Two flat side plates form a corner brace between an upright post and a horizontal stub on a crane carriage. This part closes the brace's open sloping side and makes it a box.

- Datum: the corner where the post's outer face meets the stub's top.
- The plates' free edge runs through these points (out from post, up from stub): 240, 0; 240, 90; 30, 672; 0, 672 mm. Its two outer corners are rounded to 7 mm.
- The plates are 3 mm mild steel, with inner faces 76 mm apart.
- The stub carries 17 kN downwards, 295 mm out from the post. With the load on the other side, about 6 kN pulls upwards.
- The frame is a painted weldment, and the box must leave no open seam.
- 160 a year.

The free edge has three straight runs. Three separate strips would need two extra welds across the box, right at its corners. One laser-cut strip of 3 mm S235, folded twice, avoids both.

The strip is 76 mm wide and fits between the side plates, so each long edge makes a corner that can be welded from outside. The inside bend radius is 4 mm. With 3 mm of sheet that gives 7 mm outside, the same as the plates' rounded corners, so the seam stays even round the bends.

The thickness matches the plates, which suits one weld setting. The lower end stands on the stub and the upper end meets the post through a level run of 30 mm. The closed box resists twist that two loose plates would not.

The part in build123d (millimetres):

```python
"""Brace back. x runs out from the post and z up from the stub; the corner where post and stub meet lies at x = 375, z = 220."""

from build123d import *

Z = Vector(0, 0, 1)
BASE_W = 1450
BASE_H = 220
BEAM_W, UPRIGHT_T = 110, 90
SIDE_Y = BASE_W / 2
WELL_Y = SIDE_Y - BEAM_W
UPRIGHT_W = 750
BRACE_T, BRACE_INSET, BRACE_R = 3, 4, 4
BRACE_W = UPRIGHT_T - 2 * (BRACE_T + BRACE_INSET)
BRACE_KNEE, BRACE_H, BRACE_LEDGE = 310, 892, 30
BRACE_LINE = [(WELL_Y, BASE_H), (WELL_Y, BRACE_KNEE), (UPRIGHT_W / 2 + BRACE_LEDGE, BRACE_H), (UPRIGHT_W / 2, BRACE_H)]
FOLDED = {}


def shifted(line, by):
    """An open polyline moved sideways, to its left."""
    ways = [(Vector(b) - Vector(a)).normalized() for a, b in zip(line, line[1:])]
    normals = [Z.cross(way) for way in ways]
    mitres = [(a + b) / (1 + a.dot(b)) for a, b in zip(normals[:1] + normals, normals + normals[-1:])]
    return [(p[0] + by * m.X, p[1] + by * m.Y) for p, m in zip(line, mitres)]


def fold(piece, line, thickness, radius, width):
    """A strip, centred across y, whose outside follows the line in x and z and turns left at each bend."""
    FOLDED[piece] = {"line": line, "thickness": thickness, "radius": radius, "width": width}
    inner = shifted(line, thickness)
    with BuildSketch(Plane.XZ) as section:
        with BuildLine():
            FilletPolyline(*line, radius=radius + thickness)
            FilletPolyline(*inner, radius=radius)
            Line(line[0], inner[0])
            Line(line[-1], inner[-1])
        make_face()
    extrude(section.sketch, amount=width / 2, both=True)


with BuildPart() as back:
    fold("brace_back", BRACE_LINE, BRACE_T, BRACE_R, BRACE_W)

result = back.part
```
